- Takes the drive from a small motor to a quadcopter's rotor at 6 : 1. It turns at 7,330 rpm, without grease, in dusty air.
- Datum: rotor axis, heights from the ground.
- Pinion: PA6, 11 teeth, module 0.3, 20°, profile shift +0.25, from 30.6 to 33.8, its axis 11.55 away. Backlash wanted: 0.08.
- Torque at the rotor: 10.8 mN·m rated, 15.5 peak.
- Shaft: 2.1 mm seat for a press fit, from a head at 29.6 up to 34.1.
- Lower bearing: face at 34.6; inner ring 3.0 outside, outer ring 3.1 inside. The 0.8 N of rotor thrust passes from the shaft's head through the gear into the inner ring only.
- Room: 10.5 radius.
- 400,000 a year.

Six times 11 gives 66 teeth, and at module 0.3 that fits the 11.55 mm centres exactly. The profile shift is −0.25 to balance the pinion's, and each tooth is thinned by 0.04 as its half of the backlash. The tip diameter comes to 20.2 mm, inside the room.

Acetal runs dry against a nylon pinion far better than against its own kind. Peak tooth force is only 15.5 / 9.9 = 1.6 N, so a 2.0 mm face is enough. The pinion overlaps it at both ends, which forgives small errors in height.

The gear is moulded with teeth and bore in the same half of the tool, so they run true. A 1.0 mm web with five 3.4 mm holes saves mass. The 4.4 mm hub stands on the shaft's head, with a 2.06 mm bore to press on. Its last 0.5 mm narrows to 2.9, so it touches the bearing's inner ring and not the outer.

CAD program (FreeCAD, mm):

```python
"""Main gear."""

import math
import FreeCAD as App
import Part
from FreeCAD import Vector

MODULE = 0.3
GEAR_TEETH = 66
TOOTH_SHIFT = 0.25
BACKLASH = 0.08
GEAR_LOW = 31.4
GEAR_TOP = 33.4
GEAR_HUB_D, GEAR_RIM_D = 4.4, 16.6
TOWER_LOW = 34.6
SHAFT_HEAD = 29.6
SHAFT_SEAT_D = 2.1
PRESS = 0.04


def tan(degrees):
    return math.tan(math.radians(degrees))


def polar(radius, degrees):
    return Vector(radius * math.cos(math.radians(degrees)), radius * math.sin(math.radians(degrees)), 0)


def pin(at, z0, z1, d):
    return Part.makeCylinder(d / 2, z1 - z0, at + Vector(0, 0, z0))


def cone(z0, z1, r0, r1):
    return Part.makeCone(r0, r1, z1 - z0, Vector(0, 0, z0))


def gear_outline(teeth, shift, addendum):
    """Involute teeth of 20 degrees; the first points along +x."""
    pitch = MODULE * teeth / 2
    base, root, tip = pitch * math.cos(math.radians(20)), pitch - MODULE * (1.25 - shift), pitch + MODULE * (addendum + shift)

    def half(radius):
        roll = math.acos(min(base / radius, 1))
        return math.degrees((math.pi / 2 + 2 * shift * tan(20) - BACKLASH / 2 / MODULE) / teeth + tan(20) - math.radians(20) - math.tan(roll) + roll)

    flank, edges = (root, (max(root, base) + tip) / 2, tip), []
    for k in range(teeth):
        here, following = 360 * k / teeth, 360 * (k + 1) / teeth
        up = [polar(r, here - half(r)) for r in flank]
        down = [polar(r, here + half(r)) for r in reversed(flank)]
        edges += [
            Part.Arc(*up).toShape(),
            Part.makeLine(up[-1], down[0]),
            Part.Arc(*down).toShape(),
            Part.makeLine(down[-1], polar(root, following - half(root))),
        ]
    return Part.Wire(edges)


bore, hub, web = (SHAFT_SEAT_D - PRESS) / 2, GEAR_HUB_D / 2, (GEAR_LOW + 0.5, GEAR_TOP - 0.5)
axis = Vector(0, 0, 0)

gear = Part.Face(gear_outline(GEAR_TEETH, -TOOTH_SHIFT, 0.9)).extrude(Vector(0, 0, GEAR_TOP - GEAR_LOW))
gear.translate(Vector(0, 0, GEAR_LOW))
gear = gear.cut(pin(axis, GEAR_LOW, web[0], GEAR_RIM_D))
gear = gear.cut(pin(axis, web[1], GEAR_TOP, GEAR_RIM_D))

gear = gear.multiFuse([
    cone(SHAFT_HEAD, web[0] + 0.5, hub, hub + 0.1),
    cone(web[0] + 0.5, TOWER_LOW - 0.5, hub + 0.1, hub),
    pin(axis, TOWER_LOW - 0.5, TOWER_LOW, 2 * 1.45),
]).removeSplitter()

seat = cone(SHAFT_HEAD, SHAFT_HEAD + 0.3, bore + 0.3, bore)
seat = seat.fuse(pin(axis, SHAFT_HEAD + 0.3, TOWER_LOW, 2 * bore))
gear = gear.cut(seat)

for k in range(5):
    gear = gear.cut(pin(polar(5.3, 72 * k), GEAR_LOW, GEAR_TOP, 2 * 1.7))

result = gear.removeSplitter()
Part.show(result)
```
